One person sets a transformer's tap switch outdoors by hand, with a lever that turns 30° either side of its middle place, against about 8 N m and with no more than 50 N at the grip. The lever stands out from a 55 mm round steel knob, with its underside 33 mm above the cover and a fixed index plate just below, at 31.35 mm; measured from the knob's axis, it carries an M12 x 1.5 index plunger at 72 mm and lets an 11 mm padlock hole in the plate be reached at 98 mm. Two 6 mm stop pins at radius 85 mm, 40.85° either side of the middle, must meet its edges at the ends of travel. Yearly need: 150.

At 50 N, a torque of 8 N m needs the hand at 160 mm. The lever reaches 200 mm, so a hand about 80 mm wide can be centred there.

It is laser cut from S235 plate, which welds to the steel knob; the inner end is cut to the knob's 55 mm curve. Strength does not set the thickness: at the knob, 50 N x 132 mm on a section modulus of 1,074 mm³ gives about 6 MPa. The plunger's thread does. In 9.53 mm plate it has six turns, so no boss has to be welded on.

The width is 26 mm, so that the straight edges touch the stop pins at exactly 30°. It also leaves 7 mm of steel on each side of the M12 thread and 7.5 mm beside the 11 mm padlock hole. The outer end is fully rounded for the hand.

The model, in OpenSCAD:

```openscad
// Tap lever. The origin is on the knob's axis, in the lever's underside, 33 mm above the cover.

$fn = 96;

plate_10 = 9.53;
knob_d = 55;
tap_lever_r = 200;  // a step takes 8 N m, about 50 N at the grip
tap_lever_w = 26;
index_r = 72;
padlock_r = 98;
padlock_hole = 11;
tap_lock_d = 12;

module slot_overall(length, width) {
    hull()
        for (side = [-1, 1])
            translate([side * (length - width) / 2, 0])
                circle(d = width);
}

linear_extrude(height = plate_10)
    difference() {
        translate([tap_lever_r / 2, 0])
            slot_overall(tap_lever_r, tap_lever_w);
        circle(d = knob_d);
        for (hole = [[index_r, tap_lock_d], [padlock_r, padlock_hole]])
            translate([hole[0], 0])
                circle(d = hole[1]);
    }
```
